The shield closes the rear of a servo motor and carries its rear bearing and holding brake. Positions are from the motor axis and the housing's end face, rearward positive.
- Housing: 167 mm bore, O-ring of 2 mm cord, M8 threads at (±78, ±58.5), 4 mm dowel at (63.6, 63.6).
- Brake: 154 mm across, 74 mm bore, seated at 8 mm; M6 screws on a 72 mm radius at 60, 180 and 300 degrees; 110 N m. A groove in its rim at 90 degrees, 8 mm wide and open from a radius of 69.5 mm outward, takes the encoder's lead forward.
- Bearing liner: 80.1 mm outside, from 11 to 35.8 mm; 460 N radial, 103 C.
- A cap seats at 36 mm: M4 screws on a 44 mm radius at 30, 150 and 270 degrees, and on 61 mm at 45 degrees and every 90.
- The encoder's lead passes at (0, 44.5) in an oval grommet, 13 x 6 mm, and must get outward behind the brake. Its plug, 11.2 x 3.3 mm, goes through first.
- M6 holes at (±51, ±78) for an optional fan cowl.
- IP65, within 192 mm square, 2,000 a year.

At 2,000 a year a steel die for gravity casting pays, and A356 gives sound metal for the pressed liner and the threads. Every fit is turned afterwards from 1.5 mm of stock, but the liner's seat from nearly 5 mm, since the cast bore runs straight through at 70 to 71 mm.

The shape is a plate with four ears for the M8 screws, and a cone with a wall of 6 to 8 mm that rises to the neck. The bearing's hub hangs from the neck inside the cone, braced by three ribs. These ribs lie at the brake screws' angles, so they serve twice: each also carries the brake beside its screw and starts the thread, whose depth comes from the cone's wall and a boss outside it. Inside, a duct leads the encoder's lead from its slot out behind the brake.

The spigot is 166.9 mm across and 8 mm long. Its groove, 163.9 mm at the bottom, squeezes the 2 mm O-ring to 1.55 mm. The brake centres in a bore of 154.08 mm. The liner's seat is 80 mm, held to JS6, so that with the liner at js6 the 0.10 mm of interference stays at 0.079 mm or more, and outlasts the 0.07 mm which the aluminium gains on steel at 103 C.

The part in FreeCAD (millimetres):

```python
"""Rear shield. z = 0 is the housing's end face, and z runs rearward.

HOUSING_END, REAR_BEARING_Z, BRAKE_SEAT and NECK_END count from the motor's front flange face; only their differences shape the part.
"""

import FreeCAD as App
import Part
from FreeCAD import Vector
from math import copysign, cos, dist, radians, sin, sqrt, tan


def polar(radius, angle):
    return radius * cos(radians(angle)), radius * sin(radians(angle))


def corners(x, y):
    return [(x, y), (-x, y), (-x, -y), (x, -y)]


PITCH = {2.5: 0.45, 3: 0.5, 4: 0.7, 5: 0.8, 6: 1, 8: 1.25, 12: 1.75}  # ISO 261 coarse threads
TAP_DRILL = {2.5: 2.05, 3: 2.5, 4: 3.3, 5: 4.2, 6: 5, 8: 6.8, 12: 10.2}
CLEAR = {2.5: 2.9, 3: 3.4, 4: 4.5, 5: 5.5, 6: 6.6, 8: 9}
POINT = 140  # carbide drills
PLAY = 0.04
STOCK = 1.5
HOUSING_END = 444
REGISTER_D, REGISTER_L = 167, 8
REGISTER_GROOVE_D, REGISTER_GROOVE = 163.9, (2.5, 5.2)  # for an O-ring 164 x 2, from the shield's face
DOWEL_D = 4
DOWEL_AT = polar(90, 45)
DOWEL_DEPTH = 7
CHANNEL_U = 58.5
CHANNEL_V = 78
SHIELD_SCREWS = corners(CHANNEL_V, CHANNEL_U)
SHIELD_SEAT_D = 14
SHIELD_GRIP = 9.5
REAR_PLATE = 10.5
REAR_BEARING_Z = 455
REAR_LINER_D = 80
BRAKE_D = 154
BRAKE_SEAT = 452
BRAKE_SCREW_R = 72
BRAKE_ANGLES = (60, 180, 300)
BRAKE_THREAD = 13.5
BRAKE_SCREWS = [polar(BRAKE_SCREW_R, a) for a in BRAKE_ANGLES]
NECK_END = 480
COVER_D = 110.4
LUG_R = 61
LUG_D = 9
LUG_THREAD = 9
LUG_ANGLES = [45 + 90 * k for k in range(4)]
LUGS = [polar(LUG_R, a) for a in LUG_ANGLES]
LOBES = corners(51, 78)
CAP_SCREWS, CAP_THREAD = [polar(44, a) for a in (30, 150, 270)], 8.5
LEAD_SLOT, LEAD_SLOT_AT = (13, 6), (0, 44.5)  # passes the encoder lead with its plug on

ORIGIN, X, Z = Vector(0, 0, 0), Vector(1, 0, 0), Vector(0, 0, 1)


def broken(points):
    """The outline with each third number laid out as a chamfer."""
    out = []
    for k, (r, z, *size) in enumerate(points):
        for near in (points[k - 1], points[(k + 1) % len(points)]) if size else ():
            share = size[0] / dist((r, z), near[:2])
            out.append((r + (near[0] - r) * share, z + (near[1] - z) * share))
        if not size:
            out.append((r, z))
    return out


def left(start, end):
    """The unit normal on the left of a line."""
    return Vector(start.y - end.y, end.x - start.x, 0).normalize()


def bend(normal_in, at, normal_out, radius, inset=0):
    """Three points of the arc that rounds a corner, with the outline moved to its left by inset."""
    turn = copysign(radius, normal_in.cross(normal_out).z)
    both = normal_in + normal_out
    centre = at + both * (turn / (1 + normal_in.dot(normal_out)))
    both.normalize()
    return [centre - n * (turn - inset) for n in (normal_in, both, normal_out)]


def outline(runs):
    """A closed wire through single points and arcs of three points."""
    edges = []
    for k, run in enumerate(runs):
        start = runs[k - 1][-1]
        if start.distanceToPoint(run[0]) > 1e-6:
            edges.append(Part.makeLine(start, run[0]))
        if len(run) == 3:
            edges.append(Part.Arc(*run).toShape())
    return Part.Wire(edges)


def rounded(points):
    """A wire of the outline with each third number as a radius."""
    runs = []
    for k, (x, y, *radius) in enumerate(points):
        at = Vector(x, y, 0)
        if any(radius):
            before = Vector(*points[k - 1][:2])
            after = Vector(*points[(k + 1) % len(points)][:2])
            runs.append(bend(left(before, at), at, left(at, after), radius[0]))
        else:
            runs.append([at])
    return outline(runs)


def slot(length, radius):
    """A slot along x, with length between its centres."""
    x = length / 2
    return outline([
        [Vector(x, -radius, 0), Vector(x + radius, 0, 0), Vector(x, radius, 0)],
        [Vector(-x, radius, 0), Vector(-x - radius, 0, 0), Vector(-x, -radius, 0)],
    ])


def revolved(points):
    """Turns a half section of (r, z) points about z."""
    face = Part.Face(rounded(points).rotated(ORIGIN, X, 90))
    return face.revolve(ORIGIN, Z, 360)


def loft(low, z_low, high, z_high):
    return Part.makeLoft([low.translated(Z * z_low), high.translated(Z * z_high)], True, True)


def block(width, length, radius, height, taper):
    """A drafted block on z = 0."""
    wires = []
    for inset in (0, height * tan(radians(taper))):
        r = radius - inset if radius else 0
        wires.append(rounded([(x, y, r) for x, y in corners(width / 2 - inset, length / 2 - inset)]))
    return loft(wires[0], 0, wires[1], height)


def drill_depth(d, thread):
    """The full-diameter depth of the core hole under a blind thread."""
    return round(thread + 2.5 * PITCH[d], 1)


def blind(d, depth):
    return revolved([(0, 0), (d / 2, 0), (d / 2, -depth), (0, -depth - d / 2 / tan(radians(POINT / 2)))])


def tapped(d, thread):
    """A blind tapped hole that runs down from z = 0."""
    core = blind(TAP_DRILL[d], drill_depth(d, thread))
    return core.fuse(Part.makeCylinder(d / 2, thread, Vector(0, 0, -thread)))


REGISTER_R = (REGISTER_D - 2.5 * PLAY) / 2
SWING = 128  # the cut across the front reaches 18 less, still past the shield's corners
NECK, SEAT, REAR_LINER_Z = NECK_END - HOUSING_END, BRAKE_SEAT - HOUSING_END, REAR_BEARING_Z - HOUSING_END
REAR_FRONT = [(74, -REGISTER_L), (REGISTER_R, -REGISTER_L, 0.8), (REGISTER_R, 0), (SWING - 18, 0)]
REAR_BRAKE_SEAT = [(79, -REGISTER_L), (BRAKE_D / 2 + PLAY, -REGISTER_L, 0.8), (BRAKE_D / 2 + PLAY, SEAT), (34, SEAT)]
REAR_LINER_SEAT = [(70, NECK), (REAR_LINER_D / 2, NECK, 0.6), (REAR_LINER_D / 2, REAR_LINER_Z), (37, REAR_LINER_Z), (37, SEAT - 2)]
REAR_GROOVE = [-z for z in REGISTER_GROOVE[::-1]]
LEAD_SLOT_DEPTH = 17


def plate_outline(inset):
    """The round plate with its four ears, drawn in by inset; inner corners turn into arcs."""
    radius = 86.3
    ear = [(74, 44), (86.5, 52, 6), (86.5, 66.5, 7.5), (64, 66.5, 3), (61.5, 72), (58.5, 89, 8), (44, 87, 7), (36, 72)]
    points = [Vector(*p[:2]) for p in ear]
    radii = [p[2] if len(p) > 2 else 0 for p in ear]

    def on_circle(inside, outside):
        along = (outside - inside).normalize()
        s = inside.dot(along)
        return inside + along * (sqrt(s ** 2 + radius ** 2 - inside.dot(inside)) - s)

    # the ear's ends lie on the circle
    points[0], points[-1] = on_circle(points[0], points[1]), on_circle(points[-1], points[-2])
    normals = [points[0] * (-1 / radius)]
    normals += [left(a, b) for a, b in zip(points, points[1:])]
    normals.append(points[-1] * (-1 / radius))
    arcs = [bend(normals[k], points[k], normals[k + 1], radii[k], inset) for k in range(len(points))]

    ears = []
    for x, y in corners(1, 1):
        copy = [[Vector(x * p.x, y * p.y, 0) for p in arc] for arc in arcs]
        ears.append(copy if x == y else [arc[::-1] for arc in copy[::-1]])
    r = radius - inset
    runs = []
    for k, middle in enumerate([Vector(0, r, 0), Vector(-r, 0, 0), Vector(0, -r, 0), Vector(r, 0, 0)]):
        runs += ears[k]
        runs.append([ears[k][-1][-1], middle, ears[(k + 1) % 4][0][0]])
    return outline(runs)


def rear_casting():
    """Gravity die casting, parted at the front of the plate."""
    top, plate = NECK + STOCK, REAR_PLATE
    draft = tan(radians(2))
    low = -STOCK / 2  # the front cut takes all of the ears below z = 0
    body = loft(plate_outline((low + STOCK) * draft), low, plate_outline((plate + STOCK) * draft), plate)
    pieces = [revolved([(0, -REGISTER_L - STOCK), (84.8, -REGISTER_L - STOCK), (85.1, -STOCK), (84, -STOCK), (84, plate), (COVER_D / 2 + 0.3, 32, 4),
                        (COVER_D / 2, top), (0, top)])]
    lug = loft(slot(8, LUG_D / 2 + (top - plate) * draft), plate, slot(8, LUG_D / 2), top)
    lug.translate(Vector(LUG_R - 4, 0, 0))
    pieces += [lug.rotated(ORIGIN, Z, angle) for angle in LUG_ANGLES]
    for x, y in BRAKE_SCREWS:  # behind the brake screws
        pieces.append(Part.makeCone(7.5, 7.5 - 18 * draft, 18, Vector(x, y, plate)))
    # duct for the encoder lead
    pieces.append(block(26, 36, 5, 23.5, 2).translated(Vector(0, 65, plate)))
    for piece in pieces:
        body = body.fuse(piece)
    body = body.removeSplitter()

    # the hollow, less hub and brake ribs
    hollow = revolved([(0, -REGISTER_L - STOCK), (75.7, -REGISTER_L - STOCK), (75.1, 7.5, 4), (50.5, 28, 2.5), (48, SEAT - STOCK),
                       (35.5, SEAT - STOCK), (35, top), (0, top)])
    rib = block(38, 12, 0, 25, -2).translated(Vector(64, 0, SEAT - STOCK))
    for angle in BRAKE_ANGLES:
        hollow = hollow.cut(rib.rotated(ORIGIN, Z, angle))
    hollow = hollow.fuse(block(17, 32, 3, 28.5, 2).translated(Vector(0, 58.5, 0))).removeSplitter()
    return body.cut(hollow).removeSplitter()


cuts = [
    revolved(broken([*REAR_FRONT, (REAR_FRONT[-1][0], -12), (74, -12)])),
    revolved(broken([*REAR_BRAKE_SEAT, (34, -12), (79, -12)])),
    revolved(broken([*REAR_LINER_SEAT, (0, SEAT - 2), (0, NECK + 3), (70, NECK + 3)])),
    revolved([(REGISTER_GROOVE_D / 2, REAR_GROOVE[0]), (REGISTER_D / 2 + 1, REAR_GROOVE[0]),
              (REGISTER_D / 2 + 1, REAR_GROOVE[1]), (REGISTER_GROOVE_D / 2, REAR_GROOVE[1])]),
]
for x, y in SHIELD_SCREWS:
    cuts.append(Part.makeCylinder(CLEAR[8] / 2, REAR_PLATE + 1, Vector(x, y, -1)))
    cuts.append(Part.makeCylinder(SHIELD_SEAT_D / 2, REAR_PLATE, Vector(x, y, SHIELD_GRIP)))
for x, y in LOBES:  # M6 for a fan cowl
    cuts.append(Part.makeCylinder(3, REAR_PLATE + 2, Vector(x, y, -1)))
for x, y in LUGS:
    cuts.append(tapped(4, LUG_THREAD).translated(Vector(x, y, NECK)))
for x, y in CAP_SCREWS:
    cuts.append(tapped(4, CAP_THREAD).translated(Vector(x, y, NECK)))
lead_slot = Part.Face(slot(LEAD_SLOT[0] - LEAD_SLOT[1], LEAD_SLOT[1] / 2)).extrude(Vector(0, 0, -LEAD_SLOT_DEPTH))
cuts.append(lead_slot.translated(Vector(*LEAD_SLOT_AT, NECK)))
# these look forward, out of the shield's open side
for x, y in BRAKE_SCREWS:
    cuts.append(tapped(6, BRAKE_THREAD).rotated(ORIGIN, X, 180).translated(Vector(x, y, SEAT)))
cuts.append(blind(DOWEL_D, DOWEL_DEPTH).rotated(ORIGIN, X, 180).translated(Vector(*DOWEL_AT, 0)))

shield = rear_casting()
for tool in cuts:
    shield = shield.cut(tool)

result = shield.removeSplitter()
Part.show(result)
```
